Two decks, front and rear, tie the sides of a school robot together and carry what sits on top. I want one piece for both places, 6,000 a year. Datum: the deck's centre, x across, y rearward.

It rests on brackets that reach in from the side walls (x = ±55) to x = ±30, with M4 threads at (±35, 0). In front it takes M4 screws at (±25, 10) for the controller case and (±5, -10) for the sensor head; at the rear, at (±15, 0) for the case. Pupils will also bolt other things on, at our 10 mm pitch.

The decks' centres lie 40 mm apart, and a 9 mm thick plug must pass between them. Lifted by its case, the robot hangs up to 7 N on one deck. The deck is used indoors and gets handled a lot.

Every screw position falls on one grid: x from -35 to 35 in steps of 10, and y at -10, 0 and 10. I pierce all 24 positions at 4.3 mm. The same plate then fits front and rear, and the unused holes serve the pupils' own builds.

The plate is 80 x 30 mm. That leaves 10 mm between the decks for the 9 mm plug, and 2.85 mm of metal outside the end holes. The corners have a 3 mm radius for small hands.

It is 2 mm 6061-T6, stamped, tumbled and painted. With 7 N in the middle of the 70 mm between screws, the moment is 0.12 N m. Through a row of three holes 17.1 mm of width remain, or 11.4 mm³, so the stress is about 11 MPa. No flange or rib is needed.

The model, in OpenSCAD:

```openscad
// Deck plate.

$fn = 96;

PITCH = 10;
SHEET = 2;
M4_CLEAR = 4.3;
DECK_L = 80;
DECK_W = 30;
DECK_R = 3;
DECK_SCREW_X = 35;

eps = 0.01;

module rounded_outline(length, width, r) {
    offset(r = r)
        square([length - 2 * r, width - 2 * r], center = true);
}

difference() {
    linear_extrude(height = SHEET)
        rounded_outline(DECK_L, DECK_W, DECK_R);

    for (x = [-DECK_SCREW_X : PITCH : DECK_SCREW_X], y = [-PITCH, 0, PITCH])
        translate([x, y, -eps])
            cylinder(d = M4_CLEAR, h = SHEET + 2 * eps);
}
```
